Needed: the large wheel of a drone's rotor drive, 200,000 a year. Datum: the rotor axis, z up, in mm.
- Pinion: brass, module 0.4, 11 teeth, 20°, profile shift +0.35, from z = -10 to -6.4, on an axis 13.4 away. The reduction must be near 5.
- Shaft: 2.96 across, passing upward. Its head, from z = -10.5 to -8.7, is 5.4 across with two flats 4 apart. The shaft drives nothing but the propeller.
- Bronze bush: its lower face at z = -5.4 takes the rotor's lift, 1.3 N, through this wheel. Bush 6 across, bore 3.
- Room: radius 12; floor at z = -11.2.
- Load: 20 mN m at peak, up to 6,300 rpm, in either sense.
- No grease after assembly; some dust.

Centres of 13.4 mm at module 0.4 make 67 teeth in all, so this wheel has 56 and the reduction is 5.09. The pinion's shift of +0.35 is answered by -0.35 here, which keeps the centres standard.

The tooth force is small: 20 mN m / 11.2 mm = 1.8 N. Moulded acetal carries that, and runs dry on brass and bronze. The teeth are 2.5 mm wide, and the pinion overlaps them at both ends.

Torque comes out through a pocket that fits the flats of the shaft's head. So the bore needs only 0.04 mm of press to stop rattle, and the hub isn't strained. A round face, 5.4 mm across, rises to 0.1 mm below the bush and passes the lift into it.

Between the 7.6 mm hub and the rim I leave a 1.2 mm web with six round holes. The thin web saves mass and keeps the sections even, which helps the rim to cool round. The holes save another 0.14 g but work against roundness: the melt leaves weld lines behind them, and the rim shrinks unevenly between hole and spoke. The mesh has only 0.1 mm at the tooth tips to take that up, so if the first wheels come out lobed, the holes must be filled in.

The part in build123d (millimetres):

```python
"""Main gear."""

import math
from build123d import *

LIGHT_DRAFT = 0.6
MODULE = 0.4
GEAR_TEETH = 56
SHIFT = 0.35
GEAR_BACKLASH = 0.1
GEAR_Z, GEAR_W, GEAR_RIM_R, GEAR_WEB, GEAR_SPOKES = -9.5, 2.5, 9.3, 1.2, 6
GEAR_HUB_D, GEAR_HUB_Z, GEAR_THRUST_D, GEAR_GRIP = 7.6, -10.5, 5.4, 0.04
BUSH_LENGTH = 3
BUSH_SEAT = 2.7
SHAFT_D = 2.96
SHAFT_HEAD_D = 5.4
SHAFT_HEAD_H = 1.8
SHAFT_FLATS = 4
END_PLAY = 0.1
MOULD_PLAY = 0.2
LEAD_IN = 0.3
TOWER_BOTTOM = -5.1
UP = (0, 0, 1)
DOWN = (0, 0, -1)


def tan(degrees):
    return math.tan(math.radians(degrees))


def polar(radius, degrees):
    return radius * math.cos(math.radians(degrees)), radius * math.sin(math.radians(degrees))


def pin(at, way, d, length, draft=0):
    """A round solid, d across at its root."""
    plane = Plane(at, z_dir=way)
    return Solid.make_cone(d / 2, d / 2 - length * tan(draft), length, plane) if draft else Solid.make_cylinder(d / 2, length, plane)


def boss(at, way, d, length, draft=LIGHT_DRAFT):
    add(pin(at, way, d, length, draft))


def bore(at, way, d, depth, draft=0):
    add(pin(at, way, d, depth, draft), mode=Mode.SUBTRACT)


def teeth(count, shift, backlash):
    """The face of an involute spur wheel, 20 degrees pressure angle, with a tooth on +X."""
    pitch_r = MODULE * count / 2
    base_r, root_r, tip_r = pitch_r * math.cos(math.radians(20)), pitch_r - MODULE * (1.25 - shift), pitch_r + MODULE * (1 + shift)
    involute = lambda r: math.tan(a := math.acos(min(base_r / r, 1))) - a
    half = lambda r: math.degrees((MODULE * (math.pi / 2 + 2 * shift * tan(20)) - backlash) / (2 * pitch_r) + involute(pitch_r) - involute(r))
    radii = [root_r + (tip_r - root_r) * k / 4 for k in range(5)]
    with BuildSketch() as wheel:
        with BuildLine():
            for k in range(count):
                a, b = 360 * k / count, 360 * (k + 1) / count
                Spline(*(polar(r, a - half(r)) for r in radii))
                RadiusArc(polar(tip_r, a - half(tip_r)), polar(tip_r, a + half(tip_r)), -tip_r)
                Spline(*(polar(r, a + half(r)) for r in reversed(radii)))
                RadiusArc(polar(root_r, a + half(root_r)), polar(root_r, b - half(root_r)), -root_r)
        make_face()
    return wheel.sketch


BUSH_PROUD = BUSH_LENGTH - BUSH_SEAT
GEAR_HUB_TOP = TOWER_BOTTOM - BUSH_PROUD - END_PLAY

with BuildPart() as gear:
    with BuildSketch(Plane.XY.offset(GEAR_Z)):
        add(teeth(GEAR_TEETH, -SHIFT, GEAR_BACKLASH))
        Circle(GEAR_RIM_R, mode=Mode.SUBTRACT)
    extrude(amount=GEAR_W)
    with BuildSketch(Plane.XY.offset(GEAR_Z)):
        Circle(GEAR_RIM_R + 0.3)
        with PolarLocations((GEAR_RIM_R + GEAR_HUB_D / 2) / 2, GEAR_SPOKES):
            Circle(2.1, mode=Mode.SUBTRACT)
    extrude(amount=GEAR_WEB)
    boss((0, 0, GEAR_HUB_Z), UP, GEAR_HUB_D, SHAFT_HEAD_H + 1.2, 0)
    boss((0, 0, GEAR_HUB_TOP), DOWN, GEAR_THRUST_D, GEAR_HUB_TOP - GEAR_Z, 0)
    bore((0, 0, GEAR_HUB_Z), UP, SHAFT_D - GEAR_GRIP, GEAR_HUB_TOP - GEAR_HUB_Z)
    with BuildSketch(Plane.XY.offset(GEAR_HUB_Z)):
        Circle(SHAFT_HEAD_D / 2 + 0.1)
        Rectangle(SHAFT_FLATS + MOULD_PLAY / 2, GEAR_HUB_D, mode=Mode.INTERSECT)
    extrude(amount=SHAFT_HEAD_H, mode=Mode.SUBTRACT)
    bore((0, 0, GEAR_HUB_Z + SHAFT_HEAD_H), UP, SHAFT_D + 2 * LEAD_IN, 2 * LEAD_IN, 45)

result = gear.part
```
